Design the fixed axle on which each wheel of a circuit breaker's truck turns. The truck weighs 115 kg, has four wheels and is rolled by hand. Distances are from the outer face of the truck's side.

- The side is 3 mm sheet with a 10.2 hole for each axle, and can be reached from inside.
- The wheel's bush has a bore of 18 and is 15 long. The wheel must turn freely however tightly the axle is fixed, and must not come off.
- Outside the bush the wheel has a recess 26 across and 4 deep.
- A guard covers the front wheels, its wall 21 from the side. The rear wheels are open to the outside.
- Worst load: 560 N on one wheel, acting about 12 out.
- Yearly need: 4,800, for dry indoor use.

The axle is a shouldered sleeve, turned from C45 and tapped M10 right through. A bolt from inside the truck pulls its end face against the sheet, so nothing has to be welded and a wheel can be changed.

The neck is 15.5 long for a bush of 15. The bolt clamps the neck, not the wheel, and 0.5 of end play remains. At 17.95 diameter it has 0.05 of running clearance. The M10 thread leaves a wall of 4. At the sheet, 560 N × 12 mm is 6.7 N m, which bends this ring with about 13 N/mm².

The head is 24 across, so it laps past the bush onto the wheel itself and holds both. It is 4 thick and lies in the wheel's recess. It ends at 19.5, inside the guard's 21.

A slot 2 wide and 2 deep lets a screwdriver hold each axle while it is bolted. Behind a whole guard the front ones have only friction at the sheet to keep them from turning with the bolt. So the guard's designer is asked to cut away its lower rear corner, to 11 above and 11 ahead of the axle's centre, which lets in a flat blade 20 wide. That bears on 5 of the slot at each side of the M10 thread; a blade of 12 would have only 1.

CAD program (FreeCAD, mm):

```python
"""Wheel axle."""

import FreeCAD as App
import Part
from FreeCAD import Vector

RUN = 0.05  # off the axle's diameter, so that the bush turns on it
END_PLAY = 0.25
AXLE_D = 18
WHEEL_BUSH = (AXLE_D, 20, 15)

neck, r = WHEEL_BUSH[2] + 2 * END_PLAY, (AXLE_D - RUN) / 2

flange = Part.makeCylinder(12, 4, Vector(0, 0, neck))
rim = [e for e in flange.Edges if e.CenterOfMass.z > neck + 3]
flange = flange.makeFillet(0.5, rim)

part = Part.makeCylinder(r, neck).fuse(flange).removeSplitter()
bore = Part.makeCylinder(5, neck + 6, Vector(0, 0, -1))
slot = Part.makeBox(26, 2, 3, Vector(-13, -1, neck + 2))

result = part.cut(bore).cut(slot)
Part.show(result)
```
